- One pole of the supply to a drone's four motors, lying on a circuit board; 2,000 a year.
- Datum: middle of the bar, x along it.
- The battery's terminal block stands on top in the middle, 28 x 14 mm, with M5 screws at x ±8.
- Four motor sockets, each 22 mm along x, stand on top at x ±26 and ±58, with one M5 screw each.
- The screws come from below. Heads and spring washers, 11 mm across, pass through 12.5 mm holes in the board and bear on the bar.
- Current: 47 A a motor in hover, 142 A peak, at 51.8 V.
- The bar is soldered to the board, and through the solder feeds the board's fused circuits for atomizers, pumps and electronics: 22 A in all.
- The other pole runs parallel, 22 mm away centre to centre; keep at least 6 mm between them.
- Resin covers the board to 4.9 mm above its face, and should bury the bar.

With the battery in the middle, each half of the bar feeds two motors: 94 A in hover, 284 A peak. If one half also feeds the whole board, it carries 116 A and 306 A. Copper, 14 x 3 mm, narrows to 8.5 x 3 = 25.5 mm² at a screw hole. That is at most 4.5 A/mm² in hover and 12 A/mm² for short peaks. The whole bar loses only about 0.3 W in hover, so heat in the resin is no concern.

Width comes from the board's holes. At 14 mm the bar covers each 12.5 mm hole with a rim all round, so it rests on the board while washers press on copper and never on laminate. It also leaves 8 mm to the other pole. At 3 mm thick it lies 1.9 mm under the resin's surface.

The bar is 146 mm long, just past the outer sockets. I laser-cut it flat with 5.5 mm holes, tumble off the burrs and tin it, so it takes the solder and the joints don't tarnish.

CAD program (CadQuery, mm):

```python
"""Busbar."""

import cadquery as cq

CLEARANCE = {3: 3.4, 4: 4.5, 5: 5.5, 6: 6.6}
BUSBAR = (146, 14, 3)
MOTOR_SOCKETS = (-58, -26, 26, 58)
TERMINAL_SCREW = 8
BUSBAR_X = (-TERMINAL_SCREW, TERMINAL_SCREW, *MOTOR_SOCKETS)


def make_busbar():
    length, width, thickness = BUSBAR
    return (
        cq.Workplane("XY")
        .box(length, width, thickness, centered=(True, True, False))
        .edges("|Z")
        .fillet(2)
        .faces(">Z")
        .workplane(origin=(0, 0, thickness))
        .pushPoints([(x, 0) for x in BUSBAR_X])
        .hole(CLEARANCE[5])
    )


result = make_busbar()
```
